Needed: the rotor of a peristaltic pump that squeezes eight tubes side by side. Lengths are from its middle, with the motor at the rear.

- Six rollers, 7.94 mm in diameter and 62.8 mm long over their bushes, turn on 3 mm pins 69 mm long, on a 10 mm radius. Worn rollers must be replaceable.
- Bearings 12 x 21 x 5 start 35 mm from the middle at both ends. The end plates give 30 mm of bore from 32 to 35 mm.
- Rear: a coupling with a 3.4 mm slot starts at 47 mm; its floor is at 55.5 mm. It is engaged blind.
- Front: the shaft may reach 43 mm and should turn with a screwdriver.
- Load: about 96 N on a roller; 0.27 N m in work, 0.8 N m peak, at 600 rpm.
- Reagent may leak on it. 200 a year.

Two discs carry the pins, and a core joins them. I turn them from one bar of stainless 303, which machines well and stands a leak, and then mill the pin holes, slot and tang. Both journals are cut in one chucking, so the bearings run true to each other.

The rollers leave a 12.06 mm circle between them, so the core is 11 mm thick. The discs are 28 mm across and 3 mm thick, 63 mm apart, which leaves 0.1 mm at each end of a roller.

The pins slip through 3.03 mm holes in the front disc and are pressed into 2.97 mm holes in the rear one. A punch drives them out again, but only after both bearings are pulled off: these stand 0.5 mm from the discs and, at 21 mm across, cover the pins.

At the rear a flat tang, 3 mm thick, enters the coupling by 8 mm; its chamfered tip helps it find the slot. At 0.8 N m it sees 800 / (0.28 x 11.8 x 3²) = 27 MPa. The front end has a 2.5 mm screwdriver slot.

The part in build123d (millimetres):

```python
"""Rotor."""

import math
from build123d import *

EDGE = 0.3
BEARING = (12, 21, 5)  # 6801
ROLLERS = 6
ROLLER_R = 10
ROLLER_L = 61.3
DISC_D, DISC_T, CORE_D, SHOULDER_D = 28, 3, 11, 14.5
BUSH = (3, 4.5, 5)
BUSH_FLANGE = (7.5, 0.75)
DISC_IN = ROLLER_L / 2 + BUSH_FLANGE[1] + 0.1
JOURNAL, JOURNAL_D = DISC_IN + DISC_T + 0.5, BEARING[0] + 0.01  # k6
ROTOR_NOSE, ROTOR_NECK, ROTOR_TAIL, END_D, TANG_T = 42.5, 44, 55, 11.8, 3
NOSE_SLOT = (9, 2.5, 3)
TANG_LEAD = 0.8
X = Vector(1, 0, 0)
Z = Vector(0, 0, 1)
DOWN = (Align.CENTER, Align.CENTER, Align.MAX)
ROLLER_AT = [(ROLLER_R * math.sin(2 * math.pi * k / ROLLERS), ROLLER_R * math.cos(2 * math.pi * k / ROLLERS)) for k in range(ROLLERS)]


def outline(points):
    """A polygon; a third number rounds its corner."""
    with BuildSketch() as shape:
        with BuildLine():
            Polyline(*[p[:2] for p in points], close=True)
        face = make_face().face()
        if face.normal_at().Z < 0:
            add(-face, mode=Mode.REPLACE)
        for p in points:
            if len(p) > 2:
                fillet(shape.vertices().sort_by_distance((p[0], p[1], 0))[0], p[2])
    return shape.sketch


def bore(points, d, depth, plane=Plane.XY, point=False):
    """Holes that go into a plane, against its normal; a drilled one ends in the drill's point."""
    with BuildPart() as holes:
        with Locations(plane.location), Locations(*points):
            Cylinder(d / 2, depth, align=DOWN)
            if point:
                with Locations((0, 0, -depth)):
                    Cone(0, d / 2, 0.3 * d, align=DOWN)
    return holes.part


def turned(profile):
    """A solid of revolution about z from (radius, z) corners."""
    with BuildPart() as solid:
        with BuildSketch(Plane.XZ):
            add(outline(profile))
        revolve(axis=Axis.Z)
    return solid.part


PIN_HOLES = {1: BUSH[0] + 0.03, -1: BUSH[0] - 0.03}  # a roller's pin slips through the front disc and is pressed flush in the rear one; a punch frees it


def rotor_profile(way, end):
    """Radius and z from the core out to one end."""
    disc, seat = DISC_IN + DISC_T, JOURNAL + BEARING[2]
    corners = [(CORE_D / 2, DISC_IN), (DISC_D / 2, DISC_IN), (DISC_D / 2, disc), (SHOULDER_D / 2, disc), (SHOULDER_D / 2, JOURNAL), (JOURNAL_D / 2, JOURNAL),
               (JOURNAL_D / 2, seat), (END_D / 2, seat + EDGE), (END_D / 2, end - EDGE), (END_D / 2 - EDGE, end), (0, end)]
    return [(r, way * z) for r, z in corners]


with BuildPart() as rotor:
    add(turned(rotor_profile(1, ROTOR_NOSE)[::-1] + rotor_profile(-1, ROTOR_TAIL)))
    for way, d in PIN_HOLES.items():
        add(bore(ROLLER_AT, d, DISC_T, Plane(Z * way * (DISC_IN + DISC_T), X, Z * way)), mode=Mode.SUBTRACT)
    with BuildSketch(Plane.XY.offset(ROTOR_NOSE)):  # the slot in the nose
        SlotOverall(*NOSE_SLOT[:2])
    extrude(amount=-NOSE_SLOT[2], mode=Mode.SUBTRACT)
    for side in (-1, 1):  # the tang
        flat, tip = side * TANG_T / 2, -ROTOR_TAIL
        cheek = outline([(flat, -ROTOR_NECK), (flat, tip + TANG_LEAD), (flat - side * TANG_LEAD, tip), (side * END_D, tip), (side * END_D, -ROTOR_NECK)])
        extrude(Plane.YZ * cheek, amount=END_D, both=True, mode=Mode.SUBTRACT)

result = rotor.part
```
